Above the lower blades of a small coaxial helicopter goes a cap that keeps them on their pivots. Taking heights in mm from the blades' middle plane, the hub below has a spacer ending at +0.5 and two Ø2.0 posts ending at +0.75, 5.6 either side of a Ø1.5 mast tube that passes through the cap. The blade roots, 0.9 thick and Ø3.1, must stay free to swing on the posts whatever the screws' tightness. Ø1.0 × 4 screws with Ø2.3 heads enter the posts' Ø0.8 holes, which end at −2.8. Each blade pulls outward with 2 N. The next rotor's neck starts at +7.1, and an owner must be able to lift the cap for a new blade. Plan for 200,000 a year.

The screws must not pinch the blades, so the clamping force has to go through the posts. Each post stands in a 2.05 mm socket, 0.25 mm deep, whose floor lands on the post's top. The underside of the cap then stays at +0.5, which leaves the 0.9 mm roots 0.05 mm free on each side when centred. The sockets also place the cap and support the posts' tops against the blades' pull.

It is a 0.6 mm PA6 plate, 14.2 × 3.1 mm, from a two-plate mould. A 0.2 mm pad under each screw head thickens the plate over the socket. The heads sit at +1.3, so the screws end at −2.7, just inside the holes.

The middle has a 2.6 mm sleeve up to +2.4 with a 1.6 mm bore. It slips on the tube, and with both screws out it can rise 4.7 mm, enough to lift a blade off its post.

CAD program (build123d, mm):

```python
"""Hub cap."""

import functools
from build123d import *

PLAY = 0.1
LEAD_IN = 0.15
CLOSE = 0.05
SMALL_SCREW_D = 1.0
SMALL_CLEAR_D = 1.1
TUBE_D = 1.5
HINGE_R = 5.6
ROOT_R = 1.55
ROOT_T = 0.9
FORK_T = 0.6
HUB_L = 14.2
HUB_W = 2 * ROOT_R
SLEEVE_D = 2.6
SLEEVE_H = 4.8
POST_D = 2 * SMALL_SCREW_D
POST_SOCKET = 0.25
FORK_GAP = ROOT_T + PLAY
FORK_Z = FORK_GAP / 2 + FORK_T
NUT_D = 2.4
CAP_PAD_H = 0.2
BOTTOM = (Align.CENTER, Align.CENTER, Align.MIN)


def span(x0, x1, z0, z1):
    return [(x0, z0), (x1, z0), (x1, z1), (x0, z1)]


def outline(points, radius=0.0):
    if sum(a[0] * b[1] - b[0] * a[1] for a, b in zip(points, [*points[1:], points[0]])) < 0:
        points = points[::-1]
    with BuildSketch() as shape:
        Polygon(*points, align=None)
        if radius:
            fillet(shape.vertices(), radius)
    return shape.sketch


def disc(at, d):
    with BuildSketch() as shape:
        with Locations(at):
            Circle(d / 2)
    return shape.sketch


def upright(sketch, z0, z1, mode=Mode.ADD):
    """Extrudes a plan from z0 to z1."""
    extrude(Plane.XY.offset(z0) * sketch, z1 - z0, dir=(0, 0, 1), mode=mode)


def seat(at, d, mouth, floor, mode=Mode.SUBTRACT, lead=LEAD_IN):
    """An upright bore of diameter d, with a lead-in at its mouth."""
    upright(disc(at, d), *sorted((mouth, floor)), mode)
    with Locations(Plane((*at, mouth), z_dir=(0, 0, floor - mouth))):
        Cone(d / 2 + lead, d / 2, lead, align=BOTTOM, mode=mode)


def post_sockets():
    """Two sockets, which locate a cap on the posts, each under the pad for its screw's head."""
    for x in (-HINGE_R, HINGE_R):
        upright(disc((x, 0), NUT_D), FORK_Z, FORK_Z + CAP_PAD_H)
        upright(disc((x, 0), POST_D + CLOSE), FORK_GAP / 2, FORK_GAP / 2 + POST_SOCKET, Mode.SUBTRACT)
        upright(disc((x, 0), SMALL_CLEAR_D), FORK_GAP / 2, FORK_Z + CAP_PAD_H, Mode.SUBTRACT)


def hub_plate(way):
    """A plate above (1) or below (-1) the blade roots, with its half of the sleeve."""
    upright(outline(span(-HUB_L / 2, HUB_L / 2, -HUB_W / 2, HUB_W / 2), 0.4), *sorted((way * FORK_GAP / 2, way * FORK_Z)))
    upright(disc((0, 0), SLEEVE_D), *sorted((way * FORK_Z, way * SLEEVE_H / 2)))


@functools.cache
def make_hub_cap():
    """It slips over the tube."""
    with BuildPart() as cap:
        hub_plate(1)
        post_sockets()
        seat((0, 0), TUBE_D + PLAY, FORK_GAP / 2, SLEEVE_H / 2)
    return cap.part


result = make_hub_cap()
```
